The idler pulley of a linear axis's toothed belt needs a carrier that slides along the body to tension the belt and then stays put; 500 a year. The pulley is 31 mm wide and 43 mm across its flanges, and turns on a 10 mm axle that the belt pulls forward with 1,200 N at rest and at most 1,800 N in service. From the axle's centre, the body offers a channel 50 mm wide from 24.3 to 19.8 mm below, narrowed to 45 mm by ribs above that; an end plate stands 47.5 mm behind, with two M5 screws 14 mm either side at axle height to pull, an M5 between them to push, and 7.5 mm of travel wanted, while the carriage can come within 27.5 mm in front.

One yoke does both jobs, guiding in the channel and holding the axle, and it is milled from 6061 bar.

The body is 44 mm wide with a 34 mm gap, which gives the pulley 1.5 mm on each side and leaves cheeks 5 mm thick. At 900 N a cheek, the axle presses on its hole with 900 / (10 x 5) = 18 MPa, little for this alloy. Both holes are reamed in line, so the axle slides through. The gap is open at the front and below, because the pulley reaches almost to the channel's floor.

A foot 49.2 mm wide and 4.2 mm thick reaches 2.1 mm under each rib, with 0.3 mm of height to slide.

The web behind the pulley is 14.5 mm thick and takes the two M5 threads. They lie at axle height, so the belt's pull does not tip the yoke. Its back is 40 mm behind the axle, which leaves the 7.5 mm of travel.

CAD program (CadQuery, mm):

```python
"""Tensioner."""

import cadquery as cq

AXIS_Z = 28.3
CHANNEL_X = 25
CHANNEL_Z = 4
RIB_Z = (8.5, 14)
YOKE_X, YOKE_GAP, YOKE_NOSE, YOKE_WEB, YOKE_BACK, YOKE_TOP, YOKE_R = 22, 17, 14, -25.5, -40, 13, 7.5  # from the idler's axis
YOKE_FOOT, YOKE_SOLE = (CHANNEL_X - 0.4, RIB_Z[0] - CHANNEL_Z - 0.3), CHANNEL_Z - AXIS_Z
SMALL_BEARING = (10, 15.1, 26, 8)
DRAW_BOLTS = [(-14, 0), (14, 0)]

length = YOKE_NOSE - YOKE_BACK
height = YOKE_TOP - YOKE_SOLE
sole = cq.Workplane("XY", origin=(0, YOKE_BACK, YOKE_SOLE))

body = sole.box(2 * YOKE_X, length, height, centered=(True, False, False))
foot = sole.box(2 * YOKE_FOOT[0], length, YOKE_FOOT[1], centered=(True, False, False))

gap = (
    cq.Workplane("XY", origin=(0, 0, YOKE_SOLE))
    .rect(2 * YOKE_GAP, 2 * abs(YOKE_WEB))
    .extrude(height)
    .edges("|Z")
    .fillet(YOKE_R)
)

axle_bore = cq.Workplane("YZ").circle(SMALL_BEARING[0] / 2).extrude(YOKE_X, both=True)

bolt_holes = (
    cq.Workplane("XZ", origin=(0, YOKE_BACK, 0))
    .pushPoints(DRAW_BOLTS)
    .circle(5 / 2)
    .extrude(-(YOKE_WEB - YOKE_BACK + 5))
)

result = body.union(foot).cut(gap).cut(axle_bore).cut(bolt_holes)
```
